- A surge protector's plug has two flat blades. Each is gripped in the base between two sprung leaves; this is the outer leaf.
- Datum: blade's middle plane is x 0, outward positive; the top of the copper bar below is z 0, in mm.
- Blade: 11 wide, 1.5 thick, tip at z 1.3 when home. It comes down through a slot 2.3 wide whose underside is at z 9.2.
- Bar: 11 wide, with a 3.1 hole at x -8.45; it turns upward at x 7.6.
- The inner leaf's foot lies on top of this one's, on the same hole, and presses the blade's other face.
- Grip: about 110 N on each face. With four faces and a friction of 0.25, the plug pulls out at 110 N; nothing else holds it.
- Current: half of a 50 kA surge, 0.156 MJ/Ω in this leaf.
- Up to 80 °C ambient.
- 60,000 a year.

This leaf is both spring and conductor, and the leaves' grip alone keeps the plug in. Beryllium copper suits both duties. It is stamped from 1 mm mill-hardened strip and silvered.

The foot runs under the blade's tip, turns up outside the blade and leans back in. Its crest stands 0.52 mm from the middle plane. The blade's face is at 0.75 mm, so the leaf is sprung by 0.23 mm.

Three 0.8 mm slits make four fingers, each of which finds the blade by itself. Each carries 110 / 4 = 27.5 N, 6.15 mm above the middle of the foot's thickness: 27.5 x 6.15 / 0.358 = 470 MPa, which soft copper would not spring back from.

The fingers' 8.6 mm² warms by 0.156e6 x 8e-8 / ((8.6e-6)² x 3.45e6) = 49 K in one surge. The tip flares to 1.47 mm, beyond the slot's edge at 1.15 mm, so an off-centre blade still slides in.

The lower bend is tighter than the crest, with an inside radius of 1.5 mm, to leave the blade's tip room. At the crest's 2 mm its inside would stand at 3 - √(2² - 1.05²) = 1.30 mm under the blade's outer face, level with the tip, and at 1.63 mm under the slot's edge, where an off-centre blade would stop 0.33 mm short of home. At 1.5 mm it stands at 2.5 - √(1.5² - 0.27²) = 1.02 mm and 2.5 - √(1.5² - 0.67²) = 1.16 mm, which clears the tip by 0.28 mm and 0.14 mm. So tight a bend needs a softer mill-hardened temper: TM01 takes it, and yields at 550 MPa or more, still above the fingers' 470 MPa.

The model, in CadQuery:

```python
"""Socket contact."""

import math

import cadquery as cq

BLADE_X = 15.75
BLADE_W = 11
SOCKET_T, SOCKET_RADII, FINGERS, FINGER_SLIT = 1, [1.5, 2], 4, 0.8  # the lower bend is tighter, to clear the blade's tip
FINGER_PITCH = (BLADE_W + FINGER_SLIT) / FINGERS
FINGER_SLITS = [(k - FINGERS / 2) * FINGER_PITCH for k in range(1, FINGERS)]
FOOT_X = 2.8
RIVET_X = 7.3
RIVET_HOLE = 3.1
_tail = FOOT_X - BLADE_X  # the leaf's crest is drawn 0.23 inside the blade's face, which it presses with about 110 N
SOCKET_LINE, SOCKET_ROOT = [(_tail, SOCKET_T / 2), (3.6, SOCKET_T / 2), (0.7, 6.8), (1.9, 8.8)], -0.5


def strip(line, thickness, radii, width):
    """A bent strip along its middle line, with one inside radius for each bend."""
    points = [cq.Vector(*p) for p in line]
    directions = [(b - a).normalized() for a, b in zip(points, points[1:])]

    # ends of the straight runs, with the direction of the strip at each
    stations = [(points[0], directions[0])]
    for p, d, e, radius in zip(points[1:-1], directions, directions[1:], radii):
        setback = (radius + thickness / 2) * math.tan(d.getAngle(e) / 2)
        stations += [(p - d * setback, d), (p + e * setback, e)]
    stations.append((points[-1], directions[-1]))

    t = thickness / 2
    left = [(p.x - d.y * t, p.y + d.x * t) for p, d in stations]
    right = [(p.x + d.y * t, p.y - d.x * t) for p, d in reversed(stations)]

    side = cq.Workplane("XZ").moveTo(*left[0]).lineTo(*left[1])
    for i in range(2, len(left), 2):
        side = side.tangentArcPoint(left[i], relative=False).lineTo(*left[i + 1])
    side = side.lineTo(*right[0]).lineTo(*right[1])
    for i in range(2, len(right), 2):
        side = side.tangentArcPoint(right[i], relative=False).lineTo(*right[i + 1])
    return side.close().extrude(width / 2, both=True)


line = SOCKET_LINE
root = SOCKET_ROOT

slits = (
    cq.Workplane("XY")
    .pushPoints([(root, y) for y in FINGER_SLITS])
    .box(BLADE_W - root, FINGER_SLIT, BLADE_W, centered=(False, True, False))
)
rivet_hole = (
    cq.Workplane("XY", origin=(RIVET_X - BLADE_X, 0, 0))
    .circle(RIVET_HOLE / 2)
    .extrude(SOCKET_T)
)

result = strip(line, SOCKET_T, SOCKET_RADII, BLADE_W).cut(slits).cut(rivet_hole)
```
